All four feet of our banquet chair need a push-in foot, the same one front and rear. The leg's end is plastic, 27 mm across. A steel tube with a 19.6 mm bore starts 2 mm further up, and the opening in the plastic is 20.8 mm. Front legs stand upright; rear legs lean 10° from vertical. The floor is 4 mm below the leg's end, measured on the axis of an upright leg.

It must not scratch a dance floor, must keep dirt out of the tube and must stay in when chairs are dragged over grass. Take 1,000 N on one foot, for a heavy guest tipped back on two legs. That's 200,000 a year.

One piece for upright and leaning legs means a domed sole. I give it a radius of 40 mm over a 27.5 mm head. The dome works up to 20° of tilt, so a leg at 10° stands on it about 7 mm off centre and never on its rim.

The material is TPU: soft enough for a polished floor and tough on gravel. It is injection moulded in a split mould, because the barbs are undercuts.

The head covers the leg's whole end, so the load goes straight into it and the stem only has to hold on. The stem is 17.5 mm across and 17 long, loose in the bore, with three barbs of 20.2 mm. They squeeze by 0.6 mm on the diameter, which grips over the tube's scatter. They slope toward the tip and are steep toward the head, so they go in more easily than they come out.

A 13.5 mm hollow leaves a 2 mm stem wall, which lets it flex and cool evenly.

CAD program (FreeCAD, mm):

```python
"""Glide. The leg's end lies at z = 0; the sole is domed, for the raked legs."""

from math import sqrt
import FreeCAD as App
import Part
from FreeCAD import Vector

LEG_TUBE, LEG_WALL = 22, 1.2
LEG_BORE = LEG_TUBE - 2 * LEG_WALL
GLIDE_D, GLIDE_H, SOLE_R = 27.5, 4, 40
STEM_L, STEM_D, STEM_BORE, BARBS = 17, 17.5, 13.5, (3, 7.5, 12)
BARB_D = LEG_BORE + 0.6  # the soft barbs grip at any scatter of the bore


def sole_point(r):
    """The (radius, z) point of the domed sole at radius r."""
    return (r, SOLE_R - GLIDE_H - sqrt(SOLE_R**2 - r**2))


stem, barb, rim = STEM_D / 2, BARB_D / 2, GLIDE_D / 2
barbs = [p for z in BARBS for p in ((stem, z - 0.2), (barb, z), (barb, z + 1.5), (stem, z + 3.5))]
bore = [(STEM_BORE / 2, STEM_L), (STEM_BORE / 2 - 0.3, -1), (0, -1)]

sole = [Vector(r, 0, z) for r, z in ((0, -GLIDE_H), sole_point(rim / 2), sole_point(rim))]
outline = [(rim, -0.06), (stem, 0.06), *barbs, (stem, STEM_L - 0.1), *bore]
sides = Part.makePolygon([sole[2], *[Vector(r, 0, z) for r, z in outline], sole[0]])
profile = Part.Wire([Part.Arc(*sole).toShape(), *sides.Edges])

result = Part.Face(profile).revolve(Vector(0, 0, 0), Vector(0, 0, 1), 360)
Part.show(result)
```
